- Seal the joint between a motor's cast cable box and its lid against dust and splashes, IP54.
- Rim of the box, from the shaft centre with y up: 110 wide, round below at radius 55, straight to y 84, arched to y 108. The wall is 3 thick.
- Screw bosses, 11.5 across, join the wall at (±48, 46) and (±41.5, -24).
- On each boss a lid pad, 8 across, bears metal to metal and holds the two faces 2 apart.
- Both faces are as cast or milled, and painted in places.
- The lid is opened for service and closed again on the same seal.
- 3,000 a year.

The faces are held 2 apart and aren't flat enough for a hard seal. Closed-cell sponge, 3 thick, is squeezed by a third: enough to follow paint edges and cast faces, with little force on a thin lid. Closed cells don't soak up water, and the sponge springs back when the lid is opened.

The ring is 5 wide on a 3 mm wall. The 2 mm that overhang inward make it stiff enough to handle and allow for a slightly crooked lay.

At each screw it widens to a ring 14.5 across with an 8 mm hole for the pad. About 3 mm of sponge remains outside each hole, so the seal runs unbroken outside all four screws, and the pads also locate the gasket. The whole shape is flat, so one steel-rule die cuts it in a stroke.

CAD program (FreeCAD, mm):

```python
"""Lid gasket."""

from math import atan2, degrees, hypot, radians, sqrt, tan
import FreeCAD as App
import Part
from FreeCAD import Vector

BOX_DEPTH = 28.7
BOX_W = 108
BOX_SHOULDER = 84
BOX_TOP = 107
BOX_CORNER = 7
BOX_DRAFT = 2
LID_SCREWS = [(side * x, y) for side in (-1, 1) for x, y in ((48, 46), (41.5, -24))]
LID_BOSS_D = 11.5
LID_PAD_D = 8
LID_GASKET_T = 3
LID_GASKET_W = 5
RIM_GROWTH = BOX_DEPTH * tan(radians(BOX_DRAFT))


def box_outline(grow):
    """Round about the shaft below, straight at the sides, arched at the top."""
    half, rise = BOX_W / 2, BOX_TOP - BOX_SHOULDER
    arch = (half ** 2 + rise ** 2) / (2 * rise)
    w = half + grow
    shoulder = BOX_TOP - arch + sqrt((arch + grow) ** 2 - w ** 2)
    a, b = Vector(w, 0, 0), Vector(w, shoulder, 0)
    c, d = Vector(-w, shoulder, 0), Vector(-w, 0, 0)
    outline = Part.Wire([
        Part.LineSegment(a, b).toShape(),
        Part.Arc(b, Vector(0, BOX_TOP + grow, 0), c).toShape(),
        Part.LineSegment(c, d).toShape(),
        Part.Arc(d, Vector(0, -w, 0), a).toShape(),
    ])
    solid = Part.Face(outline).extrude(Vector(0, 0, LID_GASKET_T))
    corners = [e for e in solid.Edges
               if abs(e.CenterOfMass.z - LID_GASKET_T / 2) < 0.01
               and abs(e.CenterOfMass.y - shoulder) < 0.01]
    return solid.makeFillet(BOX_CORNER + grow, corners)


def box_inside(grow, boss_d):
    """The outline less a boss for each lid screw."""
    inside = box_outline(grow)
    for x, y in LID_SCREWS:
        boss = Part.makeCylinder(boss_d / 2, LID_GASKET_T, Vector(x, y, 0))
        # turn the cylinder's seam outwards, clear of the inside
        boss.rotate(Vector(x, y, 0), Vector(0, 0, 1), degrees(atan2(y, x)))
        inside = inside.cut(boss)
    # upright edges where the bosses meet the wall
    corners = [e for e in inside.Edges
               if abs(e.CenterOfMass.z - LID_GASKET_T / 2) < 0.01
               and any(abs(hypot(e.CenterOfMass.x - x, e.CenterOfMass.y - y) - boss_d / 2) < 0.01
                       for x, y in LID_SCREWS)]
    return inside.makeFillet(3, corners)


gasket = box_outline(RIM_GROWTH)
gasket = gasket.cut(box_inside(RIM_GROWTH - LID_GASKET_W, LID_BOSS_D + 3))
for x, y in LID_SCREWS:
    gasket = gasket.cut(Part.makeCylinder(LID_PAD_D / 2, LID_GASKET_T, Vector(x, y, 0)))

result = gasket
Part.show(result)
```
